Between a robot's roll motor and its tool shaft runs an upright intermediate shaft with a pulley at each end. Its bearings need a housing that can shift along x to tension the belt.

Datum: shaft axis on the link's top face, z up.

- M4 threads in the link at (±13, ±37), with an open space between; take-up ±1.5 mm.
- Two 6000 bearings, 10 × 26 × 8 mm. The pulleys leave z = -19 to 16 for them.
- Belt pulls at peak: 360 N toward +x at z = -32, and 110 N toward -x at z = 22.5.
- Another belt passes on both sides of the axis at z = -19 to -10, with its teeth 18.7 mm away.
- A 1 N m brake above must move with the shaft. It stands on two posts at (0, ±42), with 6 mm spigots 4 mm long.
- Next part: 28 mm ahead. Only the cover's two screw wells stand nearer: from x = 20.5 forward and from y = ±39 outward, with corners of 7.5 mm radius.
- 1,500 a year.

The lower belt pulls outside the bearings, so I set them as far apart as the pulleys allow: a barrel from z = -19 to 16, with 27 mm between bearing centres. The lower one then bears (360 × 44 + 110 × 10.5) / 27 = 629 N. A 6000 takes about 1,960 N at rest.

The barrel hangs between the two runs of the other belt. At 33 mm diameter it leaves 2.2 mm to the teeth and 3.5 mm of wall round each bearing. The seats are bored to 25.99 mm for a light press, 8 mm deep, with a 24 mm bore between them as a shoulder.

Barrel and plate are one piece, milled from 6061-T6, so no joint can upset the alignment.  The plate is 40 × 96 × 6 mm. Its corners have a 10 mm radius, which leaves 1 mm to the cover's screw wells with the plate at the front end of its take-up. It has four slots for the take-up and two 6 mm holes for the posts' spigots, so brake and shaft shift together.

The part in FreeCAD (millimetres):

```python
"""Idler housing."""

import FreeCAD as App
import Part
from FreeCAD import Vector


def both_sides(y, *xs):
    return [(x, side * y) for x in xs for side in (1, -1)]


CLEAR = {3: 3.4, 4: 4.5, 5: 5.5, 10: 11}
LEAD_IN = 0.5
ADJUST = 3  # belt take-up in the plates' slots
RAIL_Y = 37
IDLER_SLOTS = both_sides(RAIL_Y, -13, 13)
BEARING = (10, 26, 8)
BEARING_SEAT = 25.99
IDLER_PLATE, IDLER_W, IDLER_R, IDLER_BARREL, IDLER_BARREL_Z = (40, 6), 96, 10, 33, (-19, 16)
POST_SPIGOT = (6, 4)
BRAKE_POSTS = both_sides(42, 0)


def disc(d, z0, z1, x=0, y=0):
    return Part.makeCylinder(d / 2, z1 - z0, Vector(x, y, z0))


def slab(w, h, t, r):
    box = Part.makeBox(w, h, t, Vector(-w / 2, -h / 2, 0))
    corners = [e for e in box.Edges if abs(e.CenterOfMass.z - t / 2) < 1e-6]
    return box.makeFillet(r, corners)


def seat(z, into, d, depth):
    """A bore with its lead-in."""
    face = Vector(0, 0, z)
    bore = Part.makeCylinder(d / 2, depth, face, into)
    lead_in = Part.makeCone(d / 2 + LEAD_IN, d / 2, LEAD_IN, face, into)
    return bore.fuse(lead_in)


def slot(x, y, depth):
    a, r = ADJUST / 2, CLEAR[4] / 2
    p1, p2 = Vector(x - a, y - r, 0), Vector(x + a, y - r, 0)
    p3, p4 = Vector(x + a, y + r, 0), Vector(x - a, y + r, 0)
    wire = Part.Wire([
        Part.LineSegment(p1, p2).toShape(),
        Part.Arc(p2, Vector(x + a + r, y, 0), p3).toShape(),
        Part.LineSegment(p3, p4).toShape(),
        Part.Arc(p4, Vector(x - a - r, y, 0), p1).toShape(),
    ])
    return Part.Face(wire).extrude(Vector(0, 0, depth))


(length, t), (low, high) = IDLER_PLATE, IDLER_BARREL_Z
body = slab(length, IDLER_W, t, IDLER_R)
body = body.fuse(disc(IDLER_BARREL, low, high)).removeSplitter()
body = body.cut(disc(BEARING[1] - 2, low, high))
for z, into in ((high, Vector(0, 0, -1)), (low, Vector(0, 0, 1))):
    body = body.cut(seat(z, into, BEARING_SEAT, BEARING[2]))
for x, y in IDLER_SLOTS:
    body = body.cut(slot(x, y, t))
for x, y in BRAKE_POSTS:
    body = body.cut(disc(POST_SPIGOT[0], 0, t, x, y))

result = body.removeSplitter()
Part.show(result)
```
